- Shares out compressed air, up to 7 bar, in the control box of a drum lifter.
- Connections, all facing the operator, from the top: grip valve (6 mm tube), supply (6 mm), sensing valve (6 mm), twin button (4 mm), unlock button (4 mm).
- Push-in fittings: G1/8 with a 12 mm hexagon for 6 mm tube, M5 with an 8 mm hexagon for 4 mm tube. Each must be reached with a spanner from the front.
- Held from behind through a 1.5 mm steel wall by two M4 x 8 screws, at (-10, -8) and (10, 8) from the centre (datum; sideways, up).
- Room round the datum: 16 mm left, 16 mm right, 53 mm up, 50 mm down; 76 mm in front of the wall, tubes included.
- Dry indoor air. Low mass matters.
- 20 a year.

Five connections in one line need only one long bore. The block is 30 x 90 x 20 mm, milled from aluminium 6061 flat bar; brass would be three times as heavy.

An 8.7 mm gallery, 82 mm deep, is drilled from the lower end and stops 8 mm short of the top. Its mouth is tapped G1/8 for a plug. Drilling right through would need a second plug and offer a second leak.

The G1/8 ports are 16 mm apart. Their hexagons measure 13.9 mm over the corners, so each can be turned. The two M5 ports follow closer, 13 mm apart.

The gallery runs 8 mm from the rear face, on the centre line, and the M4 holes lie 10 mm to either side of it. That leaves 3.6 mm of metal between thread and air, so the threads can be 8 mm deep without breaking in. All ports open on one face, which keeps the milling to few set-ups.

The part in FreeCAD (millimetres):

```python
"""Manifold."""

import FreeCAD as App
import Part
from FreeCAD import Vector
from math import radians, tan

M4 = (4, 0.7)
M5 = (5, 0.8)
G18 = (9.728, 0.907)
PORT_TAP = 7.5
VALVE_TAP = 8
VALVE_T = 20
VALVES = {  # centre (x, z), (width, height), ports {name: (x, z, tube)}
    "Regulator": ((50, 535), (30, 64), {"in": (0, -7, 6), "out": (7.5, -22, 6), "low": (-7.5, -22, 6)}),
    "Manifold": ((50, 450), (30, 90), {"grip": (0, 32, 6), "in": (0, 16, 6), "sense": (0, 0, 6), "twin": (0, -15, 4), "unlock": (0, -28, 4)}),
    "Load guard": ((50, 372), (32, 56), {"lever": (-8, 2, 6), "balancer": (-8, 19, 6), "red": (9, -14, 4), "reset": (9, 4, 4), "blow": (9, 19, 4)}),
    "Grip valve": ((-48.5, 530), (32, 56), {"in": (7, -18, 6), "out": (7, 0, 6), "set": (-9, -18, 4), "reset": (-9, 16, 4)}),
    "Sensing valve": ((-42, 392), (40, 56), {"in": (10, 3, 6), "lever": (-12, 6, 6), "low": (-4, -16, 6), "vacuum": (12, -16, 6), "gauge": (-2, 20, 4), "indicator": (12, 20, 4)})}
VALVE_SCREWS = ((-10, -8), (10, 8))
GALLERY_D, GALLERY_Z, GALLERY_L = 8.7, 8, 82
PORT_THREAD = {4: M5, 6: G18}


def rod(d, z0, z1):
    return Part.makeCylinder(d / 2, abs(z1 - z0), Vector(0, 0, min(z0, z1)))


def tap_drill(thread):
    return round(thread[0] - thread[1] + 0.001, 1)


def drilled(d, depth):
    """A blind hole along -z that ends in a 140 degree point."""
    point = Part.makeCone(d / 2, 0, d / 2 * tan(radians(20)), Vector(0, 0, -depth), Vector(0, 0, -1))
    return rod(d, 0, -depth).fuse(point)


def tapped(thread, depth):
    """A blind tapped hole along -z, drilled two pitches deeper."""
    return rod(thread[0], 0, -depth).fuse(drilled(tap_drill(thread), depth + 2 * thread[1]))


def facing(at, normal):
    return App.Placement(Vector(*at), App.Rotation(Vector(0, 0, 1), Vector(*normal))).toMatrix()


_, (w, h), ports = VALVES["Manifold"]
manifold = Part.makeBox(w, h, VALVE_T, Vector(-w / 2, -h / 2, 0))

gallery = facing((0, -h / 2, GALLERY_Z), (0, -1, 0))
holes = [rod(GALLERY_D, 0, -GALLERY_L).transformed(gallery),
         rod(G18[0], 0, -PORT_TAP).transformed(gallery)]
for x, y, tube in ports.values():
    holes.append(rod(PORT_THREAD[tube][0], VALVE_T, VALVE_T - PORT_TAP).translated(Vector(x, y, 0)))
    holes.append(rod(tap_drill(PORT_THREAD[tube]), VALVE_T, GALLERY_Z).translated(Vector(x, y, 0)))
for x, y in VALVE_SCREWS:
    holes.append(tapped(M4, VALVE_TAP).transformed(facing((x, y, 0), (0, 0, -1))))

for hole in holes:
    manifold = manifold.cut(hole)

result = manifold.removeSplitter()
Part.show(result)
```
